Hold a gearmotor under the flat floor of a small robot cart, with its shaft level and 23 mm below the floor; ten holders a year serve left and right sides. The gearhead is 37 mm across, its middle 7 mm below the shaft, with a 12 mm boss round the shaft and six M3 threads, 3 mm deep, on a 31 mm circle about that middle, the first straight below it. The hub starts 11 mm in front of the motor's face. A wheel 25.5 mm in front of the face carries 10 N, and at least 15 mm of ground clearance must remain, with the shaft 45 mm up. M3 bolts come through the floor 12 and 30 mm behind the face, 19 mm each side of the shaft.

An angle is enough: one leg on the motor's face, the other flat against the floor. I cut it from 2 mm 5052-H32 aluminium, which takes a 2 mm inside bend without cracking, and tumble off the edges.

The weakest line runs through the boss hole and the two upper screw holes, where 24 mm of width is left. There the wheel's load gives 10 N x 24.5 mm over 24 x 2² / 6, or about 15 MPa, far below yield. The 2 mm also suits the motor: a 5 mm screw leaves 3 mm in the thread, exactly its depth.

Three of the six threads are used, through 3.4 mm holes, and the boss sits in a 12.3 mm hole. The upright ends in a 20 mm radius about the gearhead's middle, 27 mm below the shaft, so 18 mm of ground clearance remains.

The foot is 48 mm wide and reaches 38 mm behind the motor's face. The piece is symmetrical about the shaft, so it fits both sides.

The part in OpenSCAD (millimetres):

```openscad
// Motor bracket. The origin is on the shaft's axis at the motor's face; z runs out along the shaft and y points down, so the floor is at y = -23.

$fn = 96;

SKIRT_Z = 68;
M3_CLEAR = 3.4;
FLOOR_Z = SKIRT_Z;
TYRE_D = 90;
AXLE_Z = TYRE_D / 2;
MOTOR_OFFSET = 7;
BOSS_D = 12;
MOTOR_CIRCLE = 31;
MOTOR_THREADS = [for (a = [90:60:390]) [MOTOR_CIRCLE / 2 * cos(a), MOTOR_CIRCLE / 2 * sin(a) + MOTOR_OFFSET]];
MOTOR_HOLES = [for (i = [0:2:4]) MOTOR_THREADS[i]];  // three of the six are used
BRACKET_T = 2;
BRACKET_BEND = 2;
BRACKET_W = 48;
BRACKET_FOOT = 38;
BRACKET_NOSE = 20;
BRACKET_CORNER = 3;
BRACKET_DROP = FLOOR_Z - AXLE_Z;
BRACKET_HEEL = BRACKET_T + BRACKET_BEND - BRACKET_DROP;  // where the bend starts
BRACKET_CHEEK = 6;  // the straight sides below it
BRACKET_BOSS_HOLE = BOSS_D + 0.3;
BRACKET_BOLT_PITCH = 38;
BRACKET_BOLT_ROWS = [12, 30];  // rows: behind the motor's face
SIDES = [-1, 1];  // left, right


// The upright leg, from the start of the bend to the round nose.
module bracket_plate() {
    difference() {
        union() {
            polygon([
                [BRACKET_NOSE, MOTOR_OFFSET],
                [BRACKET_W / 2, BRACKET_HEEL + BRACKET_CHEEK],
                [BRACKET_W / 2, BRACKET_HEEL],
                [-BRACKET_W / 2, BRACKET_HEEL],
                [-BRACKET_W / 2, BRACKET_HEEL + BRACKET_CHEEK],
                [-BRACKET_NOSE, MOTOR_OFFSET]
            ]);
            translate([0, MOTOR_OFFSET]) circle(BRACKET_NOSE);
        }
        circle(d = BRACKET_BOSS_HOLE);
        for (p = MOTOR_HOLES)
            translate(p) circle(d = M3_CLEAR);
    }
}

// A quarter ring, seen from the side: x is the part's y, y is its z.
module bend() {
    translate([BRACKET_HEEL, -BRACKET_BEND])
        intersection() {
            difference() {
                circle(BRACKET_BEND + BRACKET_T);
                circle(BRACKET_BEND);
            }
            translate([-BRACKET_W, 0]) square(BRACKET_W);
        }
}

// The leg on the floor, with its two far corners rounded; y is the part's z.
module foot() {
    difference() {
        hull() {
            translate([-BRACKET_W / 2, -BRACKET_FOOT + BRACKET_CORNER])
                square([BRACKET_W, BRACKET_FOOT - BRACKET_BEND - BRACKET_CORNER]);
            for (i = SIDES)
                translate([i * (BRACKET_W / 2 - BRACKET_CORNER), -BRACKET_FOOT + BRACKET_CORNER])
                    circle(BRACKET_CORNER);
        }
        for (row = BRACKET_BOLT_ROWS, i = SIDES)
            translate([i * BRACKET_BOLT_PITCH / 2, -row]) circle(d = M3_CLEAR);
    }
}

union() {
    linear_extrude(BRACKET_T) bracket_plate();
    rotate([90, 0, 90])
        linear_extrude(BRACKET_W, center = true) bend();
    translate([0, BRACKET_T - BRACKET_DROP, 0])
        rotate([90, 0, 0])
            linear_extrude(BRACKET_T) foot();
}
```
